Users watch cultures at up to 50 °C through the window of an incubator door, 572 × 332 mm, and 800 panes a year are needed to close it from behind. From the window's centre, four M4 studs stand 299 mm to the sides and 110 mm up and down, with bases 6 mm across and 0.8 mm high, and a foam tape 1 mm thick, with holes for them, lies between door and pane; the chamber's gasket presses on the pane with 8 N in all, its lip touching about 312 mm to the sides, 193 mm above and 201 mm below, and a magnet 8 mm across for the door switch sits on the pane 208 mm up. A catch passes 324 mm to the right, the door's folded edges leave 214 mm below the centre and 215 mm above, the door should stay light to swing, and inside surfaces are wiped with 70% ethanol.

The pane is both window and sealing face, so it is larger than the opening: 640 × 424 mm. The gasket's lip lands 8 mm or more inside its edge all round, and the top edge just takes the whole switch magnet. The right edge stays 4 mm clear of the catch.

I use 6 mm smoked cast acrylic, cut by laser with its holes in the same pass. It weighs 1.9 kg. Glass of that thickness would weigh about 4 kg, and its holes would have to be made before tempering. The price is that ethanol crazes acrylic, so this pane may be cleaned with mild detergent only and misses that part of the brief.

The holes are 7 mm for M4 studs. Between 20 and 50 °C acrylic outgrows a steel door by 58 × 10⁻⁶ × 30 × 299 = 0.5 mm at each stud. The tape holds the pane 0.2 mm clear of the studs' bases, so the 1.5 mm round the thread takes this up, where a close hole would load the pane and could crack it. The corners are rounded to 4 mm.

The model, in build123d:

```python
"""Door pane."""

from build123d import *

CORNER_R = 4  # of the pane's outline
DOOR_WINDOW_W = 572
PANE_T = 6
DOOR_PANE = (640, 424)
STUD_OUT = 13
STUD_Z = 110
STUD_HOLE = 7


def studs(width):
    """The four weld studs round a window, in the frame of its pane."""
    return list(GridLocations(width + 2 * STUD_OUT, 2 * STUD_Z, 2, 2))


def pierce(places, d, depth=5):
    with Locations(*places):
        Hole(d / 2, depth)


size = DOOR_PANE
width = DOOR_WINDOW_W

with BuildPart() as pane:
    with BuildSketch():
        RectangleRounded(*size, CORNER_R)
    extrude(amount=PANE_T)
    pierce(studs(width), STUD_HOLE, 2 * PANE_T)  # room to expand

result = pane.part
```
